- Holds the front and rear halves of a plastic contactor case together. One clip spans the seam on each side of the case.
- The seat is 10.5 mm wide, and its flat floor lies 0.65 mm below the case's side. Nothing may stand out beyond that side.
- Each half has a rounded corner of 2.4 mm radius, whose crest is 19.1 mm from the seam. Behind it the face slopes back toward the seam at 20° and is 17.9 mm from it at 6.2 mm in from the floor.
- The seat's pocket ends 10.4 mm in from the floor.
- Pressing force wanted: about 20 N.
- It is pushed on from the side, and pulled off again when a coil is changed.
- Closed cabinet, up to 40 °C, sometimes humid.
- 100,000 a year.

The clip has to snap over two sloped shoulders and keep pressing, in a seat only 0.65 mm deep. I stamp it from 0.4 mm spring steel, which leaves 0.25 mm under the case's side, and zinc-plate it against the humid air. The plated clips are baked at about 200 °C for at least 8 hours, starting within 4 hours of plating, because hydrogen from the bath can crack hardened steel that stays under load.

It is a C, 10 mm wide. Both hooks turn through 110°, so they lie along the 20° slopes and their pull draws the halves together. As fitted, the throat between them is 36.5 mm and the case's corners are 38.2 mm apart, so the clip can't slide off by itself. The ends flare outward, so the case's rounded corners spread the hooks when the clip is pushed on.

The shape shown is the fitted one. The press bends each hook 14° further, which I estimate gives the 20 N; that is to be tested. The back then sees 20 × 5 / (10 × 0.4² / 6) = 375 MPa, moderate for spring steel. But the same load bends a flat back: over the 33.4 mm between the bends it bows by 100 × 33.4² / (8 × 206,000 × 0.0533) = 1.3 mm, so its ends could stand up to 1 mm beyond the case's side. The press must therefore bow the back too, its middle 1.3 mm outward, so that it lies flat once fitted. That bow gives about 9° of each hook's 14°, and the bends give the rest. Every bend has an inside radius of 2.4 mm, six thicknesses.

The model, in OpenSCAD:

```openscad
// Housing clip.

$fn = 96;

TOWER_D = 19.5;
CLIP_W = 10;
CLIP_T = 0.4;
CLIP_R = 2.4;
CLIP_LEG = 1.6;
CLIP_LIP = 1.2;
CLIP_HOOK = 110;
CLIP_FLARE = 60;

eps = 0.01;

function polar(r, a) = r * [cos(a), sin(a)];

function arc(centre, r, from, to) =
    let (n = ceil($fn * abs(to - from) / 360))
    [for (i = [0:n]) centre + polar(r, from + (to - from) * i / n)];

heel = [CLIP_R, CLIP_R + CLIP_T - TOWER_D];
valley = heel + polar(2 * CLIP_R + CLIP_T, 180 + CLIP_HOOK) + polar(CLIP_LEG, CLIP_HOOK - 90);

// Line of the clip from the middle of its back to one end, at a depth below its inner face.
function clip_line(depth) =
    let (
        flare = CLIP_HOOK - CLIP_FLARE,
        dent = CLIP_R + CLIP_T - depth
    )
    concat(
        [[-depth, eps]],
        arc(heel, CLIP_R + depth, 180, 180 + CLIP_HOOK),
        arc(valley, dent, CLIP_HOOK, flare),
        [valley + polar(dent, flare) + polar(CLIP_LIP, flare - 90)]
    );

module half_profile() {
    face = clip_line(0);
    back = clip_line(CLIP_T);
    polygon(concat(face, [for (i = [len(back) - 1:-1:0]) back[i]]));
}

module clip() {
    linear_extrude(CLIP_W)
        union() {
            half_profile();
            mirror([0, 1]) half_profile();
        }
}

clip();
```
